- Two of these hold the nose camera of a small drone, one on each side. 4,000 a year.
- Datum: the camera's screw axis; x forward, z up.
- Camera: 19 mm wide and high, 15 mm long, 8 g, of ABS, with an M2 thread 4 mm deep in a brass insert in each side, on the axis. Screws are M2 x 6, put in with thread-locker.
- Foam nose below: its top is at z = -10. Upright slots 3 mm wide go down to z = -22, from x = -13 to 7. The plates are glued there.
- The camera is screwed between its plates first; the set then drops in from above.
- The aircraft lands on its belly, so the camera must not shake loose or turn.

An 8 g camera needs little strength, but it needs a long hold in soft foam. The plate therefore fills its slot: 20 mm long and 12 mm deep, or 240 mm² of glue on each face.

It is 3 mm birch plywood, cut by laser. That fits the slot and leaves 3 mm of an M2 x 6 screw in the camera's 4 mm thread, so the screw cannot bottom before it clamps.

Round the screw the plate ends in a 14 mm disc with a 2.4 mm hole. The disc gives the camera's side a broad face to be clamped against, which keeps it from turning as long as the thread-locker keeps the screws tight. The disc's front lies flush with the front edge. Behind the disc the outline slopes down to the foam's surface, as nothing has to be held there. The flat shape has no hand, so one cut part serves both sides.

The model, in CadQuery:

```python
"""Camera cheek, drawn flat: x is forward and y is the brief's z. The camera's screw axis is at x = 415, y = 58."""

import cadquery as cq

CAMERA_BED = 48
PLY = 3
CAMERA_X = 415
CAMERA_Z = 58
CHEEK_SPAN = (402, 422)
CHEEK_FOOT = 36

rear, front = CHEEK_SPAN
cheek = (
    cq.Workplane("XY")
    .moveTo(rear, CHEEK_FOOT)
    .lineTo(front, CHEEK_FOOT)
    .lineTo(front, CAMERA_Z)
    .threePointArc((CAMERA_X, CAMERA_Z + 7), (CAMERA_X - 7, CAMERA_Z))
    .lineTo(rear, CAMERA_BED)
    .close()
    .moveTo(CAMERA_X, CAMERA_Z)
    .circle(1.2)
    .extrude(PLY)
)

result = cheek
```
